Dust must stay out of a robot joint's electronics, which lie under a screwed cap. Something soft has to close the joint between cap and housing.

- Housing: a round barrel, 124 mm outside and 115 mm inside, cut off on a plane tilted 15° from square.
- Cap: 124 mm outside, 116 mm inside, cut parallel to the housing.
- The cap rests on three posts inside, so the gap between the faces is fixed at 2 mm and isn't closed by its screws.
- The seal must stay on the housing when the cap comes off, and must not show outside or hang inside.
- Clean, dry rooms at about 25 °C; no oil or water pressure.
- 90 a year.

The cap's posts fix the gap, so the seal has to fill it by its own spring. I use 3 mm closed-cell foam: in a 2 mm gap it is squeezed by a third, which also evens out a painted, slightly uneven rim.

A round barrel cut at 15° has an oval end, longer by 1/cos 15° = 1.035. The gasket is therefore an oval ring, 127.1 × 122.8 mm outside and 120.1 × 116 mm inside. A round one would hang inside the rim at the long ends. On the housing's face its outer edge lies 0.6 mm inside the barrel's skin, and its inner edge has the cap's inside size.

The ring's edges are cut square while the barrel leans 15°, which sets it 2 × sin 15° = 0.5 mm toward the low end at the cap's face. That is what the 0.6 mm is for: with 0.3 mm the foam would stand 0.2 mm out of the skin there. At the high end it only comes level with the housing's bore.

As drawn it misses one need: it shows. The gap is open outside, and no size of ring hides the foam in it, so it is seen all round as a 2 mm dark line. I therefore ask the cap's designer for a lip round the cap's rim, 1.5 mm thick and 1 mm clear of the barrel, that reaches 4 mm down past the cap's face. The cap must get it before these are made. It will cover the gap and about 2 mm of the housing. It will also pass the foam freely as the cap goes on, since the unsqueezed ring stands only 3 × sin 15° − 0.6 = 0.2 mm out of the skin.

Between its two edges the gasket is a band only about 3.4 mm wide, too narrow for screw holes. It is glued to the housing instead, and stays there when the cap is lifted.

The ring is flat, so a laser cuts it from sheet, with no cutting die to pay for.

The model, in build123d:

```python
"""Large gasket."""

import math
from types import SimpleNamespace
from build123d import *

X = Vector(1, 0, 0)
Z = Vector(0, 0, 1)
CLAMP = 0.1  # a bearing stands so far out of its seat, so that its cover presses on the ring
CAP_SLANT = 15
GASKET_T = 3
POWER_SOCKET_L, MOTOR_SOCKET_L, SIGNAL_SOCKET_L, BRAKE_SOCKET_L = 13, 14, 6.5, 4.5  # from their pins to their mouths; all lie flat on the driver board
MOTOR_PLUG = 240


def joint_sizes(**given):
    """Adds the stations along the axis that follow from the bought parts' sizes."""
    j = SimpleNamespace(**given)
    j.z_recess = j.plate_t + CLAMP  # under the outer plate
    j.z_cross = j.plate_t + j.cross[2]  # behind the crossed roller bearing
    j.z_cup = j.z_cross + j.inner_t  # the flexspline's boss
    j.z_gear = j.z_cup + j.cup_reach  # the circular spline's seat
    j.z_plate = j.z_gear + j.gear_w  # the motor plate
    j.z_flange = j.z_plate + j.flange_t  # the motor housing's flange
    j.z_front = j.z_flange - 1 + j.ball[2]  # behind the front motor bearing
    j.z_stack = j.z_front + j.rotor_gap
    j.z_rear = j.z_stack + j.stack + j.winding + 1  # the rear motor bearing
    j.z_brake = j.z_rear + j.ball[2] + 1.5
    j.z_board = j.z_brake + j.brake_h + j.post_h
    j.z_rings = j.z_board - 1.5  # the encoder rings' faces
    j.z_shaft = j.z_rings - j.ring_t - 0.3
    j.z_spigot = -j.gap - j.spigot_l
    j.z_dish = -j.gap - 2
    j.bore = j.od - 2 * j.wall
    j.journal = j.guide_bush[0] - 0.04  # of the cable tube
    j.r_winding = (j.stator[0] + 3 + j.stator[1] - 2 * j.rim) / 4  # where the motor's leads come out
    edge = j.board[0] / 2
    j.sockets = {  # where each lies round the driver board, and the radii of its pins and its mouth
        name: SimpleNamespace(turn=turn, pins=pins, mouth=pins + length) for name, turn, pins, length in (
            ("port power", -30, j.plug_r, POWER_SOCKET_L), ("port control", 25, edge - 17, SIGNAL_SOCKET_L), ("tube control", 95, edge - 8, -SIGNAL_SOCKET_L),
            ("tube power", 150, edge - 5, -POWER_SOCKET_L), ("motor", MOTOR_PLUG, j.plug_r, MOTOR_SOCKET_L), ("brake", 280, edge - 7, BRAKE_SOCKET_L))}
    j.r_key = (j.port_od + j.spigot) / 4  # the dowel that clocks a spigot in its socket
    j.slant = Plane((0, 0, j.z_rim), x_dir=(math.cos(math.radians(CAP_SLANT)), 0, math.sin(math.radians(CAP_SLANT))), z_dir=(-math.sin(math.radians(CAP_SLANT)), 0, math.cos(math.radians(CAP_SLANT))))
    j.port = Plane((j.port_x, 0, j.port_z), x_dir=Z, z_dir=-X)
    return j


LARGE = joint_sizes(
    name="Large", od=124, wall=4.5, port_od=112, port_x=74, port_z=62, blend=3, z_rim=113.5, z_top=150, cap_r=14, cap_wall=2.5,
    spigot=100, spigot_l=12, slip=0.07, gap=4, port_m=4, port_screws=8, port_screw_l=12, key=(3, 8),
    cross=(60, 90, 13), rollers=(74.2, 4.9), plate_od=112, plate_t=5, plate_m=4, plate_screw_l=12, inner_t=3.2, out_seal=(68, 76, 4),
    gear_od=110, gear_w=14, gear_pcd=100, gear_m=5, gear_screw_l=35, teeth_d=81.28, cup_reach=23.8, cup_boss=(52, 6.8), cup_bore=26, cup_pcd=40, cup_m=8, cup_screw_l=25, cup_dowel=(8, 20), cup_room=83,
    flange_t=5, ball=(25, 37, 7), race=28.8, in_seal=(28, 35, 3), shaft_bore=21, flat=0.8, tube=(19.05, 2.1), guide_bush=(18, 22), ring_seat=17, v_ring=(27, 6),
    stator=(63, 85), stack=23, winding=5.5, rim=2.2, rotor_bore=51, rotor_gap=3, sleeve_od=90, lead_slot=(18, 31),
    brake_od=86, brake_h=14, brake_hub=34, brake_pcd=63, brake_screw_l=20, post_h=8, cap_post_h=10, ring_t=3, rings=(30, 44), tracks=(11.2, 13.8, 17.2, 20.4), board=(96, 18), plug_r=14, bus_d=2.8, lead_d=2.2)
SMALL = joint_sizes(
    name="Small", od=86, wall=4, port_od=80, port_x=50, port_z=50, blend=2, z_rim=84.5, z_top=112, cap_r=10, cap_wall=2,
    spigot=70, spigot_l=10, slip=0.06, gap=3, port_m=3, port_screws=6, port_screw_l=10, key=(2, 6),
    cross=(30, 55, 10), rollers=(42.1, 3.8), plate_od=72, plate_t=4, plate_m=3, plate_screw_l=10, inner_t=2.7, out_seal=(38, 45, 3),
    gear_od=70, gear_w=7.5, gear_pcd=62, gear_m=3, gear_screw_l=25, teeth_d=50.8, cup_reach=21.3, cup_boss=(32, 4.3), cup_bore=16, cup_pcd=24, cup_m=4, cup_screw_l=16, cup_dowel=(4, 14), cup_room=52,
    flange_t=4.5, ball=(17, 26, 5), race=19.9, in_seal=(19, 24, 2.5), shaft_bore=13.5, flat=0.7, tube=(12.7, 1.65), guide_bush=(12, 14), ring_seat=11.2, v_ring=(18.7, 4.5),
    stator=(35, 50), stack=14, winding=4, rim=1.6, rotor_bore=26, rotor_gap=2, sleeve_od=55, lead_slot=(16, 17),
    brake_od=52, brake_h=10, brake_hub=24, brake_pcd=45, brake_screw_l=16, post_h=6, cap_post_h=6, ring_t=1.7, rings=(21, 34), tracks=(7.6, 9.8, 12.6, 15.6), board=(66, 11), plug_r=9.5, bus_d=2.2, lead_d=1.7)
LARGE.link, SMALL.link = (101.6, 3.175), (76.2, 3.175)  # the link tubes' diameter and wall
LARGE.link_seat, SMALL.link_seat = 96, 70.5  # bored in their ends
LARGE.link_pin, SMALL.link_pin = -X, X  # where the pin lies in a link end
LARGE.sleeve_screw, SMALL.sleeve_screw = 55, -55  # degrees from the duct
j = LARGE

stretch = 1 / math.cos(math.radians(CAP_SLANT))
with BuildPart() as part:
    with BuildSketch():
        Ellipse((j.od / 2 - 0.6) * stretch, j.od / 2 - 0.6)  # the barrel leans 0.5 away from its square edge by the cap's face
        Ellipse((j.bore / 2 + 0.5) * stretch, j.bore / 2 + 0.5, mode=Mode.SUBTRACT)
    extrude(amount=GASKET_T)

result = part.part
```
